Design the piece between the rubber tyre and the axle of a small indoor robot. Sizes run from the wheel's middle plane. The tyre is 51 mm across and 20 mm wide, and is stretched on by hand in assembly. Its two beads lie 6.3 to 8.8 mm either side of the middle and measure 27.6 mm inside; beyond them it is open to 31.2 mm, and just behind them to 33.6 mm. A cross axle, 4.8 mm over its tips with 1.8 mm arms, is pushed in from outboard until its 6.4 mm head seats 6 mm out from the middle; the gearbox shaft ends 11.1 mm inboard. The wheel carries 1.5 N and up to 0.14 N m. The robot has two, so 40,000 a year.

The tyre has to stay put without glue, so each bead gets a groove of its own width, 2.5 mm. The seat is 28.4 mm across, which stretches the bead by 3 %. Outside it stands a lip of 31 mm, low enough to stretch the tyre over; inside, a taller flange of 32.4 mm stops the bead from slipping inward.

The boss runs from 11 mm inboard to 6 mm outboard, so the axle's head traps it against the gearbox shaft with 0.1 mm to spare, plus the axle's own 0.2 mm of play. Its cross hole is 4.84 mm across at the waist, opens by 0.5° towards both ends, and has a 0.5 mm lead-in on the side where the axle enters.

A 1.6 mm web joins boss and rim, stiffened by six ribs 1.2 mm thick. I injection mould it in ABS. The grooves can't be drawn along the axle, so a split ring in the mould forms the rim.

The part in CadQuery (millimetres):

```python
"""Hub. Z outboard. Each bead of the tyre sits between a lip and a flange."""

import math
import cadquery as cq

AXLE_D = 4.8
AXLE_ARM = 1.8
AXLE_PLAY = 0.04
ENTRY = 0.5
DRAFT, HOLE_DRAFT = 0.6, 0.5
WALL, RIB = 1.6, 1.2
CORNER_R, ROOT_R = WALL / 2, WALL / 4  # inside corners between walls, and at the roots of ribs
TYRE_W = 20
RIM_D, RIM_LIP_D, RIM_FLANGE_D, BEAD_FROM, BEAD_TO = 28.4, 31, 32.4, 6.3, 8.8
HUB_BOSS_D, HUB_BOSS, HUB_SPOKES = 7.6, (-11, 6), 6
SPOKE_H = 4  # to either side of the parting line


def cross(workplane, arm=AXLE_ARM + AXLE_PLAY, across=AXLE_D + AXLE_PLAY):
    """The cross axle's section; as it stands, the hole that one slides in."""
    a, r = arm / 2, across / 2
    e = math.sqrt(r**2 - a**2)
    return (
        workplane.moveTo(e, -a)
        .threePointArc((r, 0), (e, a))
        .lineTo(a, a)
        .lineTo(a, e)
        .threePointArc((0, r), (-a, e))
        .lineTo(-a, a)
        .lineTo(-e, a)
        .threePointArc((-r, 0), (-e, -a))
        .lineTo(-a, -a)
        .lineTo(-a, -e)
        .threePointArc((0, -r), (a, -e))
        .lineTo(a, -a)
        .close()
    )


def turned(profile):
    """A solid about Z from its half section (r, z)."""
    return cq.Workplane("XZ").polyline(profile).close().revolve(360, (0, 0, 0), (0, 1, 0))


def bar(half, z0, z1, slope, x0, x1):
    """A bar along X, 2 * half wide at z = 0, that widens by the slope towards z0 and z1."""
    low, high = half + abs(z0) * slope, half + abs(z1) * slope
    section = [(-low, z0), (low, z0), (half, 0), (high, z1), (-high, z1), (-half, 0)]
    return cq.Workplane("YZ", origin=(x0, 0, 0)).polyline(section).close().extrude(x1 - x0)


seat, lip, flange, edge = RIM_D / 2, RIM_LIP_D / 2, RIM_FLANGE_D / 2, TYRE_W / 2
slope, hole_slope = math.tan(math.radians(DRAFT)), math.tan(math.radians(HOLE_DRAFT))


def side(way, boss_end):
    """Half of the hub's section, from the seat over the rim and the web to the end of the boss."""
    points = [
        (seat, BEAD_FROM - RIB),
        (flange, BEAD_FROM - RIB),
        (flange, BEAD_FROM),
        (seat, BEAD_FROM),
        (seat, BEAD_TO),
        (lip, BEAD_TO),
        (lip, edge),
        (seat - WALL + (edge - WALL / 2) * slope, edge),
        (seat - WALL, WALL / 2),
        (HUB_BOSS_D / 2 - WALL / 2 * slope, WALL / 2),
        (HUB_BOSS_D / 2 - boss_end * slope, boss_end),
        (0, boss_end),
    ]
    return [(r, way * z) for r, z in points]


def is_seat_corner(e):
    return math.isclose(e.radius(), seat, rel_tol=1e-6) and abs(e.Center().z) < BEAD_FROM - RIB / 2


def is_web_corner(e):
    return math.isclose(abs(e.Center().z), WALL / 2, rel_tol=1e-6)


def is_spoke_root(e):
    """Where a spoke meets the boss, the web or the rim."""
    x, y, z = e.Center().toTuple()
    off = math.hypot(x, y) * math.sin(math.remainder(math.atan2(y, x), 2 * math.pi / HUB_SPOKES))
    beside = abs(off) < RIB / 2 + 0.01 and WALL / 2 - 0.01 < abs(z) < SPOKE_H + 0.01
    along_top = e.geomType() == "LINE" and abs(z) > SPOKE_H - 0.01
    return beside and not along_top


# rim, web and boss
hub = turned(side(-1, -HUB_BOSS[0])[::-1] + side(1, HUB_BOSS[1]))
hub = hub.edges("%CIRCLE").filter(is_seat_corner).fillet(CORNER_R)
hub = hub.edges("%CIRCLE").filter(is_web_corner).fillet(CORNER_R)

# spokes
spoke = bar(RIB / 2, -SPOKE_H, SPOKE_H, -slope, 3, seat - 1)
for i in range(HUB_SPOKES):
    hub = hub.union(spoke.rotate((0, 0, 0), (0, 0, 1), i * 360 / HUB_SPOKES))
hub = hub.edges().filter(is_spoke_root).fillet(ROOT_R)

# the inboard roots at the rim have their corner blends on the other flank of each spoke
outer_ends = (
    cq.Workplane("XY")
    .circle(seat - WALL / 2)
    .polygon(HUB_SPOKES, 18)
    .extrude(-edge - 1)
    .rotate((0, 0, 0), (0, 0, 1), 180 / HUB_SPOKES)
)
hub = hub.cut(outer_ends).union(hub.intersect(outer_ends).mirror("XZ"))

# a cross hole that an axle slides in, cored from both ends, with a lead-in chamfer
z0, z1 = HUB_BOSS
hole_r = (AXLE_D + AXLE_PLAY) / 2
arm = bar((AXLE_ARM + AXLE_PLAY) / 2, z0, z1, hole_slope, -AXLE_D, AXLE_D)
core = turned([(0, z0), (hole_r - z0 * hole_slope, z0), (hole_r, 0), (hole_r + z1 * hole_slope, z1), (0, z1)])
socket = arm.union(arm.rotate((0, 0, 0), (0, 0, 1), 90)).intersect(core)
lead_in = cross(
    cross(cq.Workplane("XY", origin=(0, 0, z1 - ENTRY))).workplane(offset=ENTRY),
    AXLE_ARM + AXLE_PLAY + 2 * ENTRY,
    AXLE_D + AXLE_PLAY + 2 * ENTRY,
).loft(ruled=True)
hub = hub.cut(socket).cut(lead_in)

result = hub
```
